A gearbox is sold for many motors, and this piece joins it to one of them, a 32 kg motor with 119 N·m at peak; 2,400 a year are needed, and other motors get versions of their own. The motor has a 180 mm square flange with a 114.3 mm pilot, 3.2 high, and 13.5 mm holes on a 200 mm circle at 45°. Measured from the motor's face, the gearbox's 150 mm square face stands at 61 mm, with a 104 mm bore, M8 threads on a 164 mm circle at 45° and a 6 mm dowel 63 mm below the axis; a 48 mm hub turns from 66 mm on, and an 86 mm clamp ring from 72. The joints must be IP65, and the gearbox's must centre within a few hundredths of a millimetre.

Since the piece changes with the motor, it is cut from square 6061 bar and needs no die. In steel its weight would nearly triple.

The flange is 180 mm square and 23 thick, which gives the motor's M12 screws 20 mm of thread in aluminium. Behind it the body steps down to the gearbox's 150 mm. Four M8 screws sit in counterbores 27 mm deep, under the motor's flange. At 15 kN each they hold 4 × 15,000 × 0.15 × 0.082 = 738 N·m by friction, against 119.

A spigot of 103.98 mm, 7.5 long, centres the gearbox with 0.02 mm of play and ends 3.5 mm short of the clamp ring. It carries one O-ring, and a groove in the face toward the motor takes another. The dowel's hole is 6.3 mm, so that dowel and spigot don't fight.

CAD program (FreeCAD, mm):

```python
"""Motor adapter; z = 0 is its face toward the motor, the gearbox lies toward -Z, and Y is up."""

import math
import FreeCAD as App
import Part
from FreeCAD import Vector


class Drilling:
    """A hole: d to its depth, with a metric thread or a counterbore (seat)."""
    def __init__(self, d, depth, tap=0, tap_depth=0, seat=0, seat_depth=0):
        self.d, self.depth = d, depth
        self.tap, self.tap_depth = tap, tap_depth
        self.seat, self.seat_depth = seat, seat_depth


def polar(radius, angle):
    return radius * math.cos(math.radians(angle)), radius * math.sin(math.radians(angle))


def turned_by(point, angle):
    c, s = polar(1, angle)
    return point[0] * c - point[1] * s, point[0] * s + point[1] * c


def around(point, count):
    """The point and its copies at even steps about the axis."""
    return [turned_by(point, 360 * k / count) for k in range(count)]


def corners(outline):
    """The points of an outline of (x, z) or (x, z, chamfer) corners, with its corners broken."""
    path = []
    for k, (x, z, *edge) in enumerate(outline):
        here = Vector(x, 0, z)
        if not edge:
            path.append(here)
            continue
        for i in (k - 1, k + 1):
            x_next, z_next = outline[i % len(outline)][:2]
            way = (Vector(x_next, 0, z_next) - here).normalize()
            path.append(here + way * edge[0])
    return path


def lathed(outline):
    """A round piece about Z, from the (diameter, z) corners of its half section."""
    path = corners([(d / 2, *rest) for d, *rest in outline])
    section = Part.Face(Part.makePolygon(path + path[:1]))
    return section.revolve(Vector(0, 0, 0), Vector(0, 0, 1), 360)


def drilled(hole):
    """The room that a hole takes, from its mouth at z = 0 downward."""
    mouth = hole.seat or hole.tap or hole.d
    wall = [(mouth + 2 * EDGE, 0), (mouth, -EDGE)]
    if hole.seat:
        wall += [(hole.seat, -hole.seat_depth), (hole.tap or hole.d, -hole.seat_depth)]
    if hole.tap:
        wall += [(hole.tap, -hole.tap_depth), (hole.d, -hole.tap_depth)]
    wall += [(hole.d, -hole.depth)]
    tip = -hole.depth - hole.d / 2 * math.tan(math.radians(90 - DRILL_POINT / 2))
    return lathed([(0, 0), *wall, (0, tip)])


def on_rear(z, points):
    """Places for holes in a face at z that looks toward +Z."""
    return [App.Placement(Vector(x, y, z), App.Rotation()) for x, y in points]


def on_front(z, points):
    """Places for holes in a face at z that looks toward -Z."""
    return [App.Placement(Vector(x, y, z), App.Rotation(Vector(1, 0, 0), 180)) for x, y in points]


def ring_groove(d, start, way):
    """An O-ring's groove in a shaft of diameter d, as (diameter of its floor, from, to)."""
    return d - 2 * O_GROOVE_DEPTH, *sorted((start, start + way * O_GROOVE_W))


EDGE = 0.3  # chamfer at the mouth of a hole, and on cut edges that a hand meets
LEAD_IN = 0.6  # chamfer of spigots, bores and seats
DRILL_POINT = 140
SPIGOT_L = 7.5
REGISTER_PLAY = 0.02  # the middle of h7, on the spigot that centres the gearbox
O_GROOVE_W = 2.7
O_GROOVE_DEPTH = 1.5
O_GROOVE_AT = 2.2
DOWEL_D, DOWEL_L = 6, 12  # m6 in H7
DOWEL_PLAY = 0.3  # round a dowel's free end: the spigot centres the joint, and the dowel only clocks it
CLOCKING_HOLE = Drilling(DOWEL_D + DOWEL_PLAY, DOWEL_L / 2 + 0.5)
M8_THROUGH = 9
M8_SEAT = 14
FLANGE = 180
PILOT_D = 114.3
PILOT_PLAY = 0.03
FLANGE_BOLTS = around(polar(100, 45), 4)
BOX = 150
BOX_CORNER_D = 200
SEAM = 0.7
ADAPTER_L, ADAPTER_T, ADAPTER_CORNER_D = 61, 23, 236
ADAPTER_THREAD = Drilling(10.2, ADAPTER_T + 7, tap=12, tap_depth=ADAPTER_T + 4)
ADAPTER_SCREWS, ADAPTER_DOWEL = around(polar(82, 45), 4), polar(63, 270)
ADAPTER_HOLE = Drilling(M8_THROUGH, ADAPTER_L + 1, seat=M8_SEAT, seat_depth=27)
CLAMP_ROOM_D = 104
ADAPTER_BORE = 94
RECESS_DEPTH = 6
FLANGE_RING_D = 120  # bore of the O-ring under the motor's flange


def spigot(d, z, way, play):
    """A spigot that stands out of the face at z, toward way (1 or -1), and its O-ring groove as (diameter, from, to)."""
    return [(d - play, z), (d - play, z + way * SPIGOT_L, LEAD_IN)], ring_groove(d, z + way * O_GROOVE_AT, way)


def groove(d, start, end, open_to):
    """The room of a groove with its floor at d, open toward the diameter open_to."""
    return lathed([(d, start), (open_to, start), (open_to, end), (d, end)])


def face_groove(bore, z):
    """The room of an O-ring's groove in a face at z that looks toward +Z."""
    return groove(bore, z - O_GROOVE_DEPTH, z, bore + 2 * O_GROOVE_W)


ADAPTER_SPIGOT, ADAPTER_GROOVE = spigot(CLAMP_ROOM_D, -ADAPTER_L, -1, REGISTER_PLAY)
ADAPTER_OUTSIDE = [*ADAPTER_SPIGOT[::-1], (BOX_CORNER_D, -ADAPTER_L, SEAM), (BOX_CORNER_D, -ADAPTER_T), (ADAPTER_CORNER_D, -ADAPTER_T, EDGE), (ADAPTER_CORNER_D, 0, EDGE)]
ADAPTER_INSIDE = [(PILOT_D + PILOT_PLAY, 0, LEAD_IN), (PILOT_D + PILOT_PLAY, -RECESS_DEPTH), (ADAPTER_BORE, -RECESS_DEPTH, EDGE), (ADAPTER_BORE, -ADAPTER_L - SPIGOT_L)]

flange = Part.makeBox(FLANGE, FLANGE, ADAPTER_T, Vector(-FLANGE / 2, -FLANGE / 2, -ADAPTER_T))
flange = flange.makeChamfer(EDGE, [e for e in flange.Edges if e.BoundBox.ZLength < 0.01])
box = Part.makeBox(BOX, BOX, ADAPTER_L, Vector(-BOX / 2, -BOX / 2, -ADAPTER_L))
box = box.makeChamfer(SEAM, [e for e in box.Edges if e.CenterOfMass.z < -ADAPTER_L + 0.01])
core = Part.makeCylinder(CLAMP_ROOM_D / 2 + 1, ADAPTER_L + SPIGOT_L, Vector(0, 0, -ADAPTER_L - SPIGOT_L))
adapter = flange.fuse(box).removeSplitter().fuse(core).removeSplitter()
adapter = adapter.common(lathed(ADAPTER_OUTSIDE + ADAPTER_INSIDE))
adapter = adapter.cut(groove(*ADAPTER_GROOVE, CLAMP_ROOM_D + 1))
adapter = adapter.cut(face_groove(FLANGE_RING_D, 0))

for hole, places in (
    (ADAPTER_THREAD, on_rear(0, FLANGE_BOLTS)),
    (ADAPTER_HOLE, on_rear(0, ADAPTER_SCREWS)),
    (CLOCKING_HOLE, on_front(-ADAPTER_L, [ADAPTER_DOWEL])),
):
    room = drilled(hole)
    for place in places:
        adapter = adapter.cut(room.transformed(place.toMatrix()))

result = adapter.removeSplitter()
Part.show(result)
```
